Inside a robot's hull the 48 V power units are fitted to one carrier on the bench, which is then lowered in whole. From the carrier's centre, x across and y along, it rests on four welded M5 bosses, 7 mm high, at x −34 and 10, y ±224; welding may leave them 1 to 2 mm out of place. All units take M4 screws: a fuse stand at x −35 and 5, y −162 and 124; a converter that must shed heat at x ±38, y −60 and 20; a contactor at x ±34, y 165; a diode at x 33, y −145 and −105. A battery foot lies at x −52, the hull wall at x 71, and another carrier starts at y 243. Make 40 a year.

A flat plate does it, because every unit has its own foot and the bosses already hold the carrier off the floor. It is laser-cut from 5052-H32, which spreads the converter's heat and keeps the loaded carrier light to lower in.

At 92 × 470 mm it keeps 6 mm from the battery foot and 8 mm from the next carrier, and still has room for the converter's holes 8 mm from the edge.

The thickness is 6 mm so that M4 threads can be tapped straight into it, one and a half diameters deep. That saves twelve nuts underneath, where no spanner reaches once the plate is in. Screws may come through a little, since there are 7 mm of air below.

The four boss holes are 9 mm for M5 screws. That lets each boss stand up to 2 mm off, with wide washers to cover the holes.

The model, in CadQuery:

```python
"""Power plate."""

import cadquery as cq


def grid(us, vs):
    return [(u, v) for u in us for v in vs]


def corners(w, h, at=(0, 0)):
    return grid((at[0] - w / 2, at[0] + w / 2), (at[1] - h / 2, at[1] + h / 2))


def pair(w, at=(0, 0)):
    return [(at[0] - w / 2, at[1]), (at[0] + w / 2, at[1])]


FLOAT = {5: 9, 6: 10}
PLATE_T = 6
SIDE_PLATE = (92, 470)
SIDE_PLATE_SCREWS = corners(44, 448, (-12, 0))
CONTACTOR_Y = 165
CONVERTER_Y = -20
CHARGE_DIODE_AT = (33, -125)
CONVERTER_SCREWS = corners(76, 80)
BRIDGE_AT = (-15, -19)
BRIDGE_L = 252
BRIDGE_SCREWS = corners(40, BRIDGE_L + 34)
AUX_FUSE_SCREWS = [(0, -20), (0, 20)]
CONTACTOR_SCREWS = pair(68)


def shifted(spots, x, y):
    return [(u + x, v + y) for u, v in spots]


def mounting_plate(size, screws):
    return (
        cq.Workplane("XY", origin=(0, 0, -PLATE_T))
        .box(size[0], size[1], PLATE_T, centered=(True, True, False))
        .edges("|Z")
        .fillet(5)
        .faces(">Z")
        .workplane(origin=(0, 0, 0))
        .pushPoints(screws)
        .hole(FLOAT[5])
    )


result = (
    mounting_plate(SIDE_PLATE, SIDE_PLATE_SCREWS)
    .faces(">Z")
    .workplane(origin=(0, 0, 0))
    .pushPoints(
        shifted(BRIDGE_SCREWS, *BRIDGE_AT)
        + shifted(CONVERTER_SCREWS, 0, CONVERTER_Y)
        + shifted(CONTACTOR_SCREWS, 0, CONTACTOR_Y)
        + shifted(AUX_FUSE_SCREWS, *CHARGE_DIODE_AT)
    )
    .hole(4)
)
```
